To start ice in a supercooled sample, something must scrape the tube's wall under the liquid for about a second. This is that part; it is driven from above and touches the sample. Yearly need: 250, plus spares.

In mm, z from the tube's rim, x from the tube's axis: the drive turns about x −1.7. Its coupling has a 0.65 bore from z 6.2 up to 9.9. Below, the part runs through a 1.5 hole from z 4 to −7, and is threaded in from underneath. The tube's inside radius is 4.5 down to z −20.9, then narrows with an 11° half angle. Some tubes are 1.6 longer, their cone that much lower. The liquid's surface is at −28 to −30. A glass sensor hangs at x 0.5, 1.2 in diameter from its tip at −33.6 up to −27, 1.6 above; it must never be touched. Push on the wall gently: 0.05 N at most.

The push has to stay gentle although tubes differ in length, so the part should be its own spring: 0.6 mm wire in 301 spring stainless, which the sample doesn't attack. It is cut from straightened stock and bent once in a jig.

The shank is straight, so it threads up through the 1.5 hole into the coupling. Near the lower end an 8° kink throws the tip 0.5 mm aside.

The tip ends at z −33.8, at least 3.8 mm under the liquid's surface. There the tube's inside radius is 2.0, and the tip would swing out to 2.5, so the wall bends it aside by 0.5 mm once a turn. In the longer tube 0.2 mm remains. With 40 mm free below the coupling the wire gives about 0.057 N/mm, so it presses with 0.03 to 0.01 N, at some 50 MPa.

On the other side of its turn the tip passes the sensor 0.8 mm away.

The part in build123d (millimetres):

```python
"""Stirring wire. Hangs from z = 0, on the drive's axis: x -1.7 and z 9.9 in the brief, whose z WIRE_TIP and WIRE_TOP keep. The kinked tip whirls, and scrapes the tube's wall once a turn; drawn free, sunk into that wall."""

from math import cos, radians, sin, tan
from build123d import *

WIRE_X = -1.7
WIRE_D = 0.6
WIRE_KINK = 8
WIRE_BEND = 3
WIRE_THROW = 0.5
WIRE_PRESS = 0.5  # how far the tube's wall bends the tip aside, 0.2 in a tube of 40.6
COUPLING_L = 7.2
COUPLING_Z = 6.2
SHAFT_DEPTH = 3.5
TUBE_D = 10.8
TUBE_L = 39
TUBE_WALL = 0.9
CONE_L = 18
CONE_ANGLE = 11
SLOPE = tan(radians(CONE_ANGLE))
WIRE_REACH = -WIRE_X + WIRE_THROW + WIRE_D / 2 - WIRE_PRESS  # the tube's inner radius where the tip scrapes it
WIRE_TIP = CONE_L - TUBE_L - (TUBE_D / 2 - TUBE_WALL / cos(radians(CONE_ANGLE)) - WIRE_REACH) / SLOPE
WIRE_TOP = COUPLING_Z + COUPLING_L - SHAFT_DEPTH
WIRE_LEG = WIRE_THROW / sin(radians(WIRE_KINK))
WIRE_SHANK = WIRE_TOP - WIRE_TIP - WIRE_LEG * cos(radians(WIRE_KINK))

with BuildPart() as wire:
    with BuildLine(Plane.XZ):
        FilletPolyline((0, 0), (0, -WIRE_SHANK), (-WIRE_THROW, WIRE_TIP - WIRE_TOP), radius=WIRE_BEND)
    with BuildSketch():
        Circle(WIRE_D / 2)
    sweep()

result = wire.part
```
